A dust chamber is held at 17 kPa below the room while a dock empties its robot. Seal its lid.

The chamber's flat rim surrounds an opening of 207 × 143 mm with 47.6 mm corners and slightly barrelled sides. Offsets below run outward from the opening's edge. The lid presses with a continuous rib from 1.9 to 3.2 mm, which stops 2 mm above the rim when closed. A second rib, from 5.2 mm outward, lands on the rim under suction after another 0.2 mm. It is left out along the hinge, the middle 112 mm of the back. There two of the chamber's hinge knuckles, 20 to 26 mm to either side of the middle, rise from the rim 3.9 mm from the opening's edge.

Until the blower starts, only the lid's weight and a small magnet hold it down; then up to 466 N does. Owners open it every month or two, and fine dust is about. The seal stays on the chamber. 200,000 docks a year, one each.

With so little force before the blower starts, the seal must be soft. A ring cut from 3 mm sheet of soft closed-cell foam and glued to the rim meets that; open cells would let air through. Steel-rule cutting follows the barrelled outline as easily as a straight one.

At the lid's closed height the rib squeezes it to 2 mm, by a third of its thickness, and to 1.8 mm when suction pulls the lid home. The lid's weight and the magnet, a few newtons, don't squeeze it that far. The rib covers 1.3 × 618 mm, or 803 mm², and such a foam takes about 20 kPa to give by a third, so 16 N. They only lay the rib on the foam, and the first 0.6 kPa of suction does the squeezing. The second rib, and the hinge at the back, then take the rest of the 466 N, so the foam isn't crushed.

The ring is 4.6 mm wide. Its inner edge follows the opening, which gives the gluer a line to set it by. Its outer edge stays 0.6 mm clear of the landing rib, which would otherwise ride on the foam and hold the lid up. The pressing rib falls near the middle, with 1.9 mm of foam inside it and 1.4 mm outside, so a small error in gluing doesn't open a leak.

A plain ring would run up to 0.7 mm into the two hinge knuckles that rise from the rim. So its outer edge has a notch 1 mm deep at each, from 19 to 27 mm either side of the middle. That clears the knuckles by 0.3 mm, and still leaves 0.4 mm of foam outside the pressing rib.

The model, in OpenSCAD:

```openscad
// Lid gasket. The opening's centre lies at x = 0, y = 240, with the hinge toward +y; the glued face lies on z = 0.

$fn = 96;  // segments in each arc of an oval

SIDES = [1, -1];  // left, right
DRAFT = 0.55;
LEAN = tan(DRAFT);
DOCK_Y = 240;
DOCK_HALF = [114, 82];
DOCK_CENTRE = [54, 21.5];
DOCK_CORNER = 58;
RIM_Z = 324;
LINER_IN = 8;
LINER_WALL = 2.4;
FLANGE_Z = 320;
thick = 3;

function polar(r, angle, centre = [0, 0]) = centre + r * [cos(angle), sin(angle)];

// An arc's points, without its end point, where the next arc starts.
function arc(r, start, end, centre) =
    [for (i = [0 : $fn - 1]) polar(r, start + (end - start) * i / $fn, centre)];

// A rectangle with barrelled sides: eight tangent arcs.
module oval(half, centre, corner, grow = 0) {
    cx = centre.x;
    cy = centre.y;
    first = 2 * atan((half.x - cx - corner) / cy);
    last = 90 - 2 * atan((half.y - cy - corner) / cx);
    r = corner + grow;
    half_turn = concat(
        arc(r + cy / sin(first), -first, first, [cx - cy / tan(first), 0]),
        arc(r, first, last, [cx, cy]),
        arc(r + cx / cos(last), last, 180 - last, [0, cy - cx * tan(last)]),
        arc(r, 180 - last, 180 - first, [-cx, cy])
    );
    polygon(concat(half_turn, [for (p = half_turn) -p]));
}

// The dock's outline at height z above the floor, moved in by the inset; it narrows toward the floor by the draft.
module dock_plan(z, inset = 0) {
    translate([0, DOCK_Y])
        oval(DOCK_HALF, DOCK_CENTRE, DOCK_CORNER, -inset - (RIM_Z - z) * LEAN);
}

// notches in the outer edge, 1 mm deep, that clear two of the hinge's knuckles
module notches() {
    difference() {
        for (s = SIDES)
            translate([s * 23, DOCK_Y + 75])
                square([8, 10], center = true);
        dock_plan(FLANGE_Z, 6.8);
    }
}

linear_extrude(thick)
    difference() {
        dock_plan(FLANGE_Z, 5.8);
        dock_plan(FLANGE_Z, LINER_IN + LINER_WALL);
        notches();
    }
```
